When a wheel strikes something, this part must let the steering give way before the servo's gears suffer. It passes the servo's pull to a bellcrank on the same upright axis. Heights are from the point where the crank's flanks meet.
- Crank: 27 mm hub with a V groove right across it, flanks at 30° to the horizontal, 3.2 mm root radius, rim 7.5 mm high.
- Centre: a sleeve of 11.95 mm, fixed in the crank.
- Spring: 22.5 mm outside, 37 mm long when fitted, 400 N. It pushes down from a fixed ring of 23.05 mm at 46.5 to 50.5 mm.
- Servo link: M5 ball joint 26 mm from the axis and 38.5 mm high, its seat 7 mm lower, at right angles to the groove; up to 208 N.
- It should yield near 4.5 N m and return by itself.
- A deck lies at 58.5 mm.
- Grit and spray; 300 a year.

A V tooth under the hub fills the crank's groove. It yields when the torque exceeds 400 N × 13.5 mm × tan(30° + 10° friction) = 4.5 N m. Since 30° is well above the friction angle, it slides back. The tooth spans the whole hub, so it returns from up to about 70°. Its 5 mm crest radius clears the 3.2 mm root, and the flanks carry the load.

The spring sits in a 23.2 mm bore that leaves a 1.9 mm wall. That bore runs on the fixed ring at the mouth, and a 12.1 mm hole in the floor runs on the sleeve. The link pulls between these two guides, so it does not tip the part. A knock lifts the 50 mm high top by about 7 mm, which still clears the deck.

It is milled from 6061-T6 in two set-ups, with both guides bored from above, and hard anodised because the flanks rub.

CAD program (CadQuery, mm):

```python
"""Servo saver. Its greased V lies in the bellcrank's. When a wheel is struck it climbs against the spring from about 4.5 N m, passes little more than the servo's stall torque,
and slides back. The link pulls between its two guides, the sleeve in its floor and the ring in its mouth."""

from math import radians, tan
import cadquery as cq

BREAK = 0.4
CRANK_T = 7
CRANK_HUB_D = 27
SLEEVE_D, LEVER_W = 12, 12
CAM_SLOPE = 30
CAM_CREST_R = 5
CAM_LIFT = CRANK_HUB_D / 2 * tan(radians(CAM_SLOPE))
SAVER_Z = 91.5  # where the flanks of the V would meet
SAVER_FLOOR_Z = 101
SAVER_ARM_TOP = 123
SAVER_TOP = 141.5
SAVER_BORE = 23.2
HORN_L = 26


def lever(length, z):
    """A hub with an arm along x."""
    arm = (
        cq.Workplane(origin=(length / 2, 0, z))
        .slot2D(length + LEVER_W, LEVER_W)
        .extrude(CRANK_T)
    )
    root_x = ((CRANK_HUB_D / 2) ** 2 - (LEVER_W / 2) ** 2) ** 0.5
    return (
        cq.Workplane(origin=(0, 0, z))
        .circle(CRANK_HUB_D / 2)
        .extrude(CRANK_T)
        .union(arm)
        .edges("|Z")
        .edges(cq.selectors.BoxSelector((root_x - 0.1, -LEVER_W, z), (root_x + 0.1, LEVER_W, z + CRANK_T)))
        .fillet(6)
    )


height, arm_top, floor = (z - SAVER_Z for z in (SAVER_TOP, SAVER_ARM_TOP, SAVER_FLOOR_Z))

cam_vee = (
    cq.Workplane("XZ")
    .polyline([
        (0, 0),
        (CRANK_HUB_D, 2 * CAM_LIFT),
        (CRANK_HUB_D, height),
        (-CRANK_HUB_D, height),
        (-CRANK_HUB_D, 2 * CAM_LIFT),
    ])
    .close()
    .extrude(CRANK_HUB_D, both=True)
    .edges("<Z")
    .fillet(CAM_CREST_R)
)

saver = (
    cq.Workplane()
    .circle(CRANK_HUB_D / 2)
    .extrude(height)
    .intersect(cam_vee)
    .union(lever(HORN_L, arm_top - CRANK_T))
)
saver = (
    saver.faces(">Z")
    .workplane(origin=(0, 0, 0))
    .cboreHole(SLEEVE_D + 0.1, SAVER_BORE, height - floor)
)
saver = saver.faces(">Z").edges(cq.selectors.RadiusNthSelector(0)).chamfer(BREAK)
saver = saver.faces(">Z").workplane(origin=(HORN_L, 0, 0)).hole(5)  # M5

result = saver
```
